A rotary drive's output plate runs in two thin ball bearings, and this ring sets their preload by drawing the inner rings together. It turns with the plate and must lock in steps of about 0.01 mm of travel. Take the front bearing's front face as zero, and forward as positive. The plate carries an M45 x 0.5 thread from 0.3 to 4.3, then a 44 mm rim that ends at 7.5. The bearing's inner ring is 45 mm inside and 48.2 outside.

Two tapped holes in the plate, 20.3 mm from the axis and 52.5° apart, take one locking screw; its 5 mm head lies between 5.9 and 7.4. A fixed rubber seal, 61 mm across, ends at 3.1 and wants a running gap of 0.4. A fixed ring of 52 mm bore surrounds the space behind. Axial load is 290 N, indoors. We need 2,000 a year.

Preload depends on the thread running square to the face that presses the bearing. I therefore turn thread, hub and seal face in one chucking, from 6061 tube, and anodise the ring.

The hub is 48 mm across, so it touches only the inner ring and passes through the 52 mm bore with 2 mm to spare. In front the ring widens to 60.5 mm, over the seal's front face. Its back face stands at 3.5, which leaves the 0.4 mm gap. A 45° bevel brings the front down to 55 mm.

For locking, the front bore has 24 scallops, 15° apart, and the screw's head drops into one. The two tapped holes are three and a half scallops apart, so one or the other lines up every 7.5°. On a 0.5 mm pitch that is 0.010 mm. Each scallop is 5.6 mm across, for the 5 mm head. Two 2 mm holes take a pin spanner.

The part in CadQuery (millimetres):

```python
"""Clamping ring.

Its front face is at z = 0, and z runs back to the bearing, whose front face is at z = 7.
Names that end in _Y are stations that also count backward, with the bearing's front face at -3.
"""

from math import cos, radians, sin, tan
import cadquery as cq


def polar(r, angle, about=(0, 0)):
    return about[0] + r * cos(radians(angle)), about[1] + r * sin(radians(angle))


MAIN = (45, 55, 6)
MAIN_Y = -3
RELIEF_W = 1.1  # thread reliefs
FLANGE_D = 48
RING_D, RING_FACE_D, RING_Y, RING_BACK_Y, RING_BORE_D = 60.5, 55, -10, -6.5, 44.2
RING_LAND = 2.2
SCALLOPS, SCALLOP_D, SCALLOP_DEPTH, LOCK_R = 24, 5.6, 2.5, 20.3
SCALLOP_STEP = 360 / SCALLOPS
LOCK_ANGLES = [135 + side * 1.75 * SCALLOP_STEP for side in (1, -1)]  # three and a half scallops apart: a vernier
SPANNER_HOLES = [polar(25, LOCK_ANGLES[0] + 1.5 * SCALLOP_STEP + a) for a in (0, 180)]
SPANNER_D, SPANNER_DEPTH = 2, 2.2
RING_L, RING_T = MAIN_Y - RING_Y, RING_BACK_Y - RING_Y
RING_OUTSIDE = [(RING_FACE_D, 0), (RING_D, (RING_D - RING_FACE_D) / 2), (RING_D, RING_T), (FLANGE_D, RING_T), (FLANGE_D, RING_L)]


def turned(points):
    """A turned piece, from the (diameter, z) points of its half section."""
    return cq.Workplane("XZ").polyline([(d / 2, z) for d, z in points]).close().revolve(360, (0, 0, 0), (0, 1, 0))


def drilled(d, depth):
    """A blind hole that ends in the drill's point; its mouth is at the origin, and it runs toward +z."""
    return turned([(0, 0), (d, 0), (d, depth), (0, depth + d / 2 * tan(radians(31)))])


relief = RING_LAND + RELIEF_W
inside = [(MAIN[0], RING_L), (MAIN[0], relief), (MAIN[0] + 0.2, relief), (MAIN[0] + 0.2, RING_LAND), (RING_BORE_D, RING_LAND), (RING_BORE_D, 0)]
ring = turned(RING_OUTSIDE + inside)

scallop = cq.Workplane("XY").circle(SCALLOP_D / 2).extrude(SCALLOP_DEPTH)
for i in range(SCALLOPS):
    x, y = polar(LOCK_R, LOCK_ANGLES[0] + i * SCALLOP_STEP)
    ring = ring.cut(scallop.translate((x, y, 0)))

for x, y in SPANNER_HOLES:
    ring = ring.cut(drilled(SPANNER_D, SPANNER_DEPTH).translate((x, y, 0)))

result = ring
```
